Three breaker poles hang behind this case, and the spring mechanism stands in it. x runs forward from its rear face, y from the centre line, z up from its lower edge.

- Poles at y 0 and ±185, each on four M10 bolts, ±34 from its axis, z 17 and 437. Each must slide 1 up or down.
- Below each pole a bracket: M8 at z 18 and 48, two 10 mm pins at ±8.5, z 33. It pushes down with 6 kN.
- Mechanism: M6 at y ±173, z 78, 113, 178, 208, 233, 258, and at y -92.5, z 88, 148, 378. Three 10 mm pins, at y ±173, z 148 and y -92.5, z 118, share 10 kN upward.
- Sides: M8 for sills at x 41 and 98.5, z 15.5; for the roof at x 32, z 462 and x 98.5, z 472. Two 10 mm eyes in each side, at x 21, z 97.5 and 357.5.

The cover, 510 wide, starts at x 108. The roof slopes at 45° from z 450 to 486. The mechanism enters from above. Dry room. 1,500 a year.

The mechanism has to come in from above and be reached from the front, so the case is only a back and two sides: a U of 3 mm sheet with two bends. Roof and floor are separate. At 1,500 a year a press tool for so large a panel wouldn't pay; a laser cuts the blank with all its holes. Galvanised sheet needs no paint in a dry room.

The mechanism pushes up and the brackets push down, so the back is stretched between them and the joints are sheared. Screws in clearance holes would slip. Round 10 mm holes take pins instead, and each of the mechanism's three presses on the sheet with 3,300 N / (10 × 3 mm) = 110 MPa. The brackets' pins come to 100.

The poles' bolts go through upright slots, 11 x 13, which give the 1 mm each way. The sides are cut at 45° at the upper rear, to follow the roof.

CAD program (build123d, mm):

```python
"""Case. x counts from the poles' axes here: the rear face lies at x 144, and the lower edge at z 152."""

from math import acos, sin, tan
from build123d import *

FRONT = (1, 0, 0)
RIGHT = (0, 1, 0)
UP = (0, 0, 1)
SIDES = (-1, 1)


def xz(point, y):
    """A point of the side view at a given y."""
    return point[0], y, point[1]


CLEAR = {3: 3.4, 4: 4.5, 5: 5.5, 6: 6.6, 8: 9, 10: 11, 12: 13.5}  # ISO 273, medium
SHEET, BEND = 3, 3
CASE_BACK, CASE_FRONT, CASE_HALF, CASE_BOTTOM, CASE_TOP, CASE_CHAMFER = 144, 252, 255, 152, 638, 36
FLOOR_TOP = CASE_BOTTOM + SHEET
ROOF_SCREWS = [(176, 614), (242.5, 624)]
SILL_HIGH = 25
SILL_SCREWS = [(x, FLOOR_TOP + SILL_HIGH / 2) for x in (185, 242.5)]
CASE_EYES, CASE_EYE_D = [(165, 249.5), (165, 509.5)], 10
POLE_PITCH = 185
POLE_Y = (-POLE_PITCH, 0, POLE_PITCH)
SEAM = 379
FOOT_Y = 34
FOOT_BOLT_H = 210
FOOT_SLOT = 13
PLATE_Y = 152
FLANGE_SCREW, MIDDLE_SCREW_Y = 21, -POLE_PITCH / 2  # a driver reaches the middle row between two poles
PLATE_SCREW_Y, PLATE_SCREW_Z, MIDDLE_SCREW_Z = PLATE_Y + FLANGE_SCREW, (230, 265, 330, 360, 385, 410), (240, 300, 530)
BACK_SCREWS = [(s * PLATE_SCREW_Y, z) for s in SIDES for z in PLATE_SCREW_Z] + [(MIDDLE_SCREW_Y, z) for z in MIDDLE_SCREW_Z]
BACK_PINS, BACK_PIN_D = [(-PLATE_SCREW_Y, 300), (PLATE_SCREW_Y, 300), (MIDDLE_SCREW_Y, 270)], 10  # they take the mechanism's 10 kN in shear
ROCKER_BOLT_Z = (170, 200)
BRACKET_PINS = [(s * 8.5, sum(ROCKER_BOLT_Z) / 2) for s in SIDES]


def on_x(x):
    """Sketch in y and z; extrudes toward +x."""
    return Plane.YZ.offset(x)


def on_y(y):
    """Sketch in x and z; extrudes toward -y."""
    return Plane.XZ.offset(-y)


def on_z(z):
    return Plane.XY.offset(z)


def at(point, way=UP, across=None):
    """A place with the piece's z along way and its x along across."""
    return Location(Plane(point, across or (RIGHT if way[0] else FRONT), way))


def outline(corners):
    """A face through corners (u, v) or (u, v, radius)."""
    if sum(a[0] * b[1] - a[1] * b[0] for a, b in zip(corners, corners[1:] + corners[:1])) < 0:
        corners = corners[::-1]
    points, runs, edges = [Vector(*c[:2]) for c in corners], [], []
    for k, (corner, here) in enumerate(zip(corners, points)):
        if len(corner) == 2:
            runs.append([here])
            continue
        back, on = (points[k - 1] - here).normalized(), (points[(k + 1) % len(points)] - here).normalized()
        half, r = acos(back.dot(on)) / 2, corner[2]
        runs.append([here + back * (r / tan(half)), here + (back + on).normalized() * (r / sin(half) - r), here + on * (r / tan(half))])
    for run, following in zip(runs, runs[1:] + runs[:1]):
        if len(run) == 3:
            edges.append(Edge.make_three_point_arc(*run))
        if (following[0] - run[-1]).length > 1e-6:
            edges.append(Edge.make_line(run[-1], following[0]))
    return Face(Wire(edges))


def folded(path, thickness, radius):
    """The section of a bent sheet: path is one face, the metal lies to its right, radius is inside."""
    ways = [(Vector(*b) - Vector(*a)).normalized() for a, b in zip(path, path[1:])]
    near, far = [], []
    for point, before, after in zip(path, ways[:1] + ways, ways + ways[-1:]):
        shift = Vector(before.Y + after.Y, -before.X - after.X) * (thickness / (1 + before.dot(after)))
        turn = before.cross(after).Z
        radii = ((), ()) if abs(turn) < 1e-9 else ((radius,), (radius + thickness,))[:: 1 if turn > 0 else -1]
        near.append((*point, *radii[0]))
        far.append((point[0] + shift.X, point[1] + shift.Y, *radii[1]))
    return outline(near + far[::-1])


def bosses(d, length, way, points, mode=Mode.ADD):
    with Locations(*[at(point, way) for point in points]):
        Cylinder(d / 2, length, align=(Align.CENTER, Align.CENTER, Align.MIN), mode=mode)


def holes(d, depth, way, points):
    bosses(d, depth, way, points, Mode.SUBTRACT)


def through(d, way, points, reach=300):
    """Holes that run both ways from their points."""
    holes(d, 2 * reach, way, [Vector(point) - Vector(way) * reach for point in points])


def both(half):
    return -half, half


knee = CASE_TOP - CASE_CHAMFER
with BuildPart() as case:
    section = folded([(CASE_FRONT, -CASE_HALF), (CASE_BACK, -CASE_HALF), (CASE_BACK, CASE_HALF), (CASE_FRONT, CASE_HALF)], SHEET, BEND)
    extrude(on_z(CASE_BOTTOM) * section, knee - CASE_BOTTOM)
    start = SHEET + BEND + 1
    gable = outline([(CASE_BACK + start, knee), (CASE_BACK + start, knee + start), (CASE_BACK + CASE_CHAMFER, CASE_TOP), (CASE_FRONT, CASE_TOP), (CASE_FRONT, knee)])
    for y in (SHEET - CASE_HALF, CASE_HALF):
        extrude(on_y(y) * gable, SHEET)
    through(CLEAR[8], RIGHT, [xz(point, 0) for point in ROOF_SCREWS + SILL_SCREWS])
    through(CASE_EYE_D, RIGHT, [xz(point, 0) for point in CASE_EYES])
    holes(CLEAR[6], SHEET, FRONT, [(CASE_BACK, *point) for point in BACK_SCREWS])
    holes(BACK_PIN_D, SHEET, FRONT, [(CASE_BACK, *point) for point in BACK_PINS + [(y + v, z) for y in POLE_Y for v, z in BRACKET_PINS]])
    with BuildSketch(on_x(CASE_BACK)):
        with Locations(*[(y + v, SEAM + h) for y in POLE_Y for v in both(FOOT_Y) for h in both(FOOT_BOLT_H)]):
            SlotOverall(FOOT_SLOT, CLEAR[10], rotation=90)
    extrude(amount=SHEET, mode=Mode.SUBTRACT)
    holes(CLEAR[8], SHEET, FRONT, [(CASE_BACK, y, z) for y in POLE_Y for z in ROCKER_BOLT_Z])

result = case.part
```
